A robot's tool head swings in a fork. On one side a reducer carries it and fixes its place sideways. On the other a 6808 ball bearing (40 x 52 x 7) sits in the head's aluminium and runs on a fixed 40 mm steel sleeve, which comes in through the fork's arm. At 70 °C the aluminium loses its grip, and the bearing could wander out into the gap.

Requirements:
- Keep the bearing in its seat, yet leave it about 0.5 mm to float.
- Gap between the head's face, which is level with the bearing, and the fork's arm: 3 mm.
- The bearing's inner ring is 44 mm outside; the seal and outer ring beyond it turn with the head.
- The part goes into the gap from the side, before the sleeve is pushed in from the fork's side.
- 300 a year.

Only the inner ring stands still with the fork, so only that may be touched. I make a plain ring of 43.5 mm outside, just under the inner ring's 44, so it never rubs on the seal.

The gap is 3 mm and the float 0.5, which makes it 2.5 mm thick. The bearing can then shift with heat but cannot leave its seat. If the ring filled the gap, it would load the bearing sideways against the reducer.

The bore is 40.2 mm, a loose fit on the 40 mm sleeve. The ring hangs free in the gap until the sleeve arrives, so the bore has a 0.5 mm chamfer on the fork's side to catch the sleeve's end.

That leaves a wall of 1.65 mm. It carries next to no load, but it must keep its thickness against a steel ring, so I turn it from C45 bar and leave it bare.

CAD program (CadQuery, mm):

```python
"""Head spacer."""

import cadquery as cq

LEAD = 0.5  # lead-in chamfer of seats and shaft ends
FLOAT = 0.5  # the room that a floating bearing has along its shaft
FORK_IN = 51
SLEEVE_D = 40
HEAD_HALF = 48

HEAD_SPACER_L = FORK_IN - HEAD_HALF - FLOAT

spacer = (
    cq.Workplane("XY")
    .circle(43.5 / 2)
    .circle((SLEEVE_D + 0.2) / 2)
    .extrude(HEAD_SPACER_L)
    .faces(">Z")
    .edges(cq.selectors.RadiusNthSelector(0))
    .chamfer(LEAD)
)

result = spacer
```
